Below a delivery robot's door, a black panel fills an opening in the white rear cover and carries three buttons. Datum: floor level on the robot's axis; y is rearward.

- Continue the door's face: radius 198 at z = 614, growing downward by 0.6 degrees. The door's lower edge, at z = 614, moves sideways.
- The opening is about 119 mm wide to each side at z = 614, 110 at 560 and 77 at 460, and closes at 403. Round it, a band of the cover's inner face follows the door's cone, carried on downward, 0.1 mm outside it. The band is about 7 mm wide at the top of the sides and 12 mm at the foot; beyond it the cover slants away from the cone: at the top of the sides it is 10 mm off after another 11 mm, at the middle of the foot only 2 mm off after another 6 mm.
- Buttons: 16 mm thread, side by side at z = 437. The stop button's head is 24 mm across and stands 20 mm out. Luggage brushing past must not press them.
- A finger may push with 50 N. A shelf flange at y = 168, from z = 473 to 525 and x = ±80, can take it.
- Match the glossy door above; wiped often; 2,000 a year.

PC-ABS takes a gloss from a polished tool and stands finger loads, and moulding forms the pocket and supports with the face.

The panel is a 3 mm shell on the door's cone. It reaches from z = 384 to 612.5, which leaves 1.5 mm under the door. At the sides and below, its outline is some 19 to 32 mm larger than the opening; this margin is hidden. Its inner 7 to 12 mm meet the cover's band and are the bonding face; the rest stands free.

The buttons sit in a pocket with its floor at y = 170, about 30 mm behind the face. The 20 mm stop head therefore stays inside the panel's curve. Three 16.2 mm holes at 25 mm pitch fit the 24 mm head beside its neighbour. The pocket's walls flare by 3 degrees, so it draws straight rearward.

Four hollow struts, 8.4 mm across, end at y = 168 on the shelf's flange. They share a push on the buttons with the adhesive. The buttons lie 47 mm below the lower struts, so a push also tips the panel about these: it pulls on the bond below them and presses the bond above them against the cover. How much the struts and the adhesive each take depends on the stiffness of panel and cover; the struts may have to take the whole 50 N or more. Even all 50 N, on the some 250 x 10 mm of bond below the struts, would average only 0.02 MPa.

The gloss sets the struts' core. With a 3.5 mm core, as for a screw, their walls would be 2.8 mm thick at the root, on a 3 mm face, and would leave sink marks in it. They take no screws, so the core is 5.5 mm; that leaves 1.8 mm at the root, 60% of the face.

CAD program (build123d, mm):

```python
"""Service panel."""

import math
from functools import cache
from build123d import *

def tan(degrees):
    return math.tan(math.radians(degrees))


def both_sides(half):
    """A whole outline from its half at +x."""
    return [*half, *[(-x, y) for x, y in reversed(half)]]


WALL = 3
DRAFT = 0.6  # degrees
SLOT_Z1 = 297
DOOR_R = 198
DOOR_Z0 = 614
DOOR_Z1 = 880
PANEL_OUTLINE = [(50, 384), (105, 450), (140, 560), (142, DOOR_Z0 - 1.5)]  # (x, height); its margin lies behind the rear cover
POCKET_OUTLINE, POCKET_Y, POCKET_EDGE_R = [(26, 414), (52, 434), (52, 460)], 170, 2
BUTTON_Z, BUTTON_PITCH, BUTTON_D = 437, 25, 16  # IEC 60947-5-1 panel hole, 16 mm
BOSS_D = 8.4
CORE_D = 5.5  # leaves the struts' walls 1.8 at the root, against sink marks in the glossy face
PANEL_BOSS_Y, PANEL_BOSSES = 168, [(x, z) for x in (-65, 65) for z in (484, 508)]  # they pass part of a push on the buttons to the shelf
UP = (Align.CENTER, Align.CENTER, Align.MIN)
DOWN = (Align.CENTER, Align.CENTER, Align.MAX)


def facing(point, way, x=None):
    """A place whose z axis points that way."""
    return Location(Plane(point, x_dir=x or ((0, 1, 0) if abs(way[0]) > 0.9 else (1, 0, 0)), z_dir=way))


def outline(plane, points, radius=0):
    """A polygon on a plane, with its corners rounded."""
    if sum(a[0] * b[1] - b[0] * a[1] for a, b in zip(points, [*points[1:], points[0]])) < 0:
        points = points[::-1]
    with BuildSketch(plane) as sketch:
        Polygon(*points, align=None)
        if radius:
            fillet(sketch.vertices(), radius)
    return sketch.sketch


def boss(d, length, mode=Mode.ADD):
    """A drafted boss with its tip at the current places; it widens along +z."""
    Cone(d / 2, d / 2 + length * tan(DRAFT), length, align=UP, mode=mode)


def cored(d, depth):
    """A drafted hole with its mouth at the current places; it narrows along +z."""
    Cone(d / 2, d / 2 - depth * tan(DRAFT), depth, align=UP, mode=Mode.SUBTRACT)


def door_r(z):
    """Door and service panel lie on one drafted cone."""
    return DOOR_R - (z - DOOR_Z0) * tan(DRAFT)


def door_cone(offset, z0, z1):
    return outline(Plane.XZ, [(0, z0), (door_r(z0) + offset, z0), (door_r(z1) + offset, z1), (0, z1)])


def grown(plane, half, grow, radius):
    """A symmetric outline, grown all round and with rounded corners."""
    with BuildSketch(plane) as sketch:
        add(outline(Plane.XY, both_sides(half)))
        if grow:
            offset(amount=grow, kind=Kind.INTERSECTION)
        fillet(sketch.vertices(), radius + grow)
    return sketch.sketch


@cache
def panel_body(inset):
    """The service panel's cone with the buttons' pocket."""
    with BuildPart() as body:
        revolve(door_cone(-inset, SLOT_Z1, DOOR_Z1))
        loft([grown(Plane.XZ.offset(-y), POCKET_OUTLINE, inset - (DOOR_R - y) * tan(3), 8) for y in (POCKET_Y - inset, DOOR_R + 10)],
             ruled=True, mode=Mode.SUBTRACT)
        if not inset:
            fillet(body.faces().sort_by(SortBy.AREA)[-1].inner_wires()[0].edges(), POCKET_EDGE_R)
    return body.part


with BuildPart() as bosses:  # hollow struts
    with Locations(*[facing((x, PANEL_BOSS_Y, z), (0, 1, 0)) for x, z in PANEL_BOSSES]):
        boss(BOSS_D, 30)
        cored(CORE_D, 30)
    add(panel_body(WALL / 2), mode=Mode.INTERSECT)
with BuildPart() as panel:
    add(panel_body(0))
    add(panel_body(WALL), mode=Mode.SUBTRACT)
    loft([grown(Plane.XZ.offset(-y), PANEL_OUTLINE, (y - DOOR_R) * tan(DRAFT), 4) for y in (DOOR_R / 2, DOOR_R + 10)], ruled=True, mode=Mode.INTERSECT)
    add(bosses.part)
    with Locations(facing((0, POCKET_Y, BUTTON_Z), (0, 1, 0))), GridLocations(BUTTON_PITCH, 0, 3, 1):
        Cylinder(BUTTON_D / 2 + 0.1, WALL, align=DOWN, mode=Mode.SUBTRACT)

result = panel.part
```
